- Where a drag chain ends on the back of a picker's moving arm, this part fills the gap between them and shields the arm's edge from the links.
- Datum: the lower of two M4 screws on the arm's back; the second is 11 mm above.
- Arm: flat back, edges 11.3 mm to the left and 33.7 mm to the right, top end 72.5 mm up.
- Chain's end piece: 26 mm wide, centred on the screws, its mounting face 3 mm off the arm. Its hinge is 30 mm up. The first link stands straight up from it; from 66 mm up the links turn away to the left, their sides 3.5 mm off the arm.
- At the bottom of the stroke, the carriage comes to 4.5 mm below the datum. Its opening is little wider than the arm.
- Load: about 20 N from chain and tubes when the arm stops.
- 400 a year.

The chain's end piece is wider than the arm on the left by 1.7 mm and stands 3 mm off it. A flat 3 mm sheet fills that gap exactly and leaves the moving links 0.5 mm.

From the screws up, the plate stands 13.5 mm past the arm's left edge and runs up to 58 mm, well past the hinge. Up to there, the first link stands beside a flat face, not over the arm's corner. The turn itself starts 66 mm up, above the plate, where the links pass 3.5 mm off the arm. From 58 mm to its top end at 72.5 mm the arm's edge is bare, so there the plate as drawn fails to shield it. It must run on at the same width to the arm's top end: the upper figure of `GUARD_Z` goes from 748 to 762. The links keep their 0.5 mm.

Below the screws it narrows to the arm's own edge and ends 9.5 mm down, so at the bottom of the stroke it dips into the carriage's opening without touching.

The load is small and the chain's own two screws clamp the plate, so it needs only two 4.5 mm holes. It is laser-cut from 5052 sheet, which is light on a part that travels with the arm. Corners are rounded to 3 mm and it is powder coated, since tubes pass close by.

CAD program (CadQuery, mm):

```python
"""Chain guard. x is off the arm's back, y to the right from the arm's middle, z up; the lower screw, the brief's datum, is at y -11.2, z 689.5."""

import math
import cadquery as cq


def polar(r, angle):
    return r * math.cos(math.radians(angle)), r * math.sin(math.radians(angle))


ARM_W = 45
LINK = 36
CHAIN_Y = -119
CHAIN_Z = 182
LYING_LINKS, FREE_LINKS = 4, 16  # links that lie still at the chain's fixed end, and links that roll
SAG, BEND_AT, BEND_LINKS = 2.7, 11.5, 4  # lean of the free run; where the bend starts and how long it is, in links
END_BOLTS_Z = (19, 30)  # from the end pin
GUARD_T, GUARD_Y, GUARD_Z = 3, (-36, 20), (688, 748)  # the plate between the chain's head and the arm


def chain_bend(start, lean):
    """The turn at each free pin, up to the head's."""
    share = [max(0, min(k + 0.5, start + BEND_LINKS) - max(k - 0.5, start)) / BEND_LINKS for k in range(FREE_LINKS)]
    return [lean, *((180 - lean) * s for s in share[1:]), 0]


def chain_pins():
    y, z, heading, pins = CHAIN_Y, CHAIN_Z, 0, []
    for turn in [0] * LYING_LINKS + chain_bend(BEND_AT, SAG):
        heading += turn
        pins.append((y, z))
        dz, dy = polar(LINK, heading)
        y, z = y + dy, z + dz
    return pins


PINS = chain_pins()
CHAIN_THREADS = [(PINS[-1][0], PINS[-1][1] - z) for z in END_BOLTS_Z]

# Across the arm and along it; below, it is no wider than the arm, and dips into the carriage.
(y0, y1), (z0, z1) = GUARD_Y, GUARD_Z
guard = (
    cq.Workplane("YZ")
    .polyline([(y1, z1), (y0, z1), (y0, z0), (-ARM_W / 2, z0), (-ARM_W / 2, z0 - 8), (y1, z0 - 8)])
    .close()
    .extrude(GUARD_T)
    .edges("|X")
    .edges("<Y or >Y or <Z")
    .fillet(3)
)
holes = cq.Workplane("YZ").pushPoints(CHAIN_THREADS).circle(4.5 / 2).extrude(GUARD_T)

result = guard.cut(holes)
```
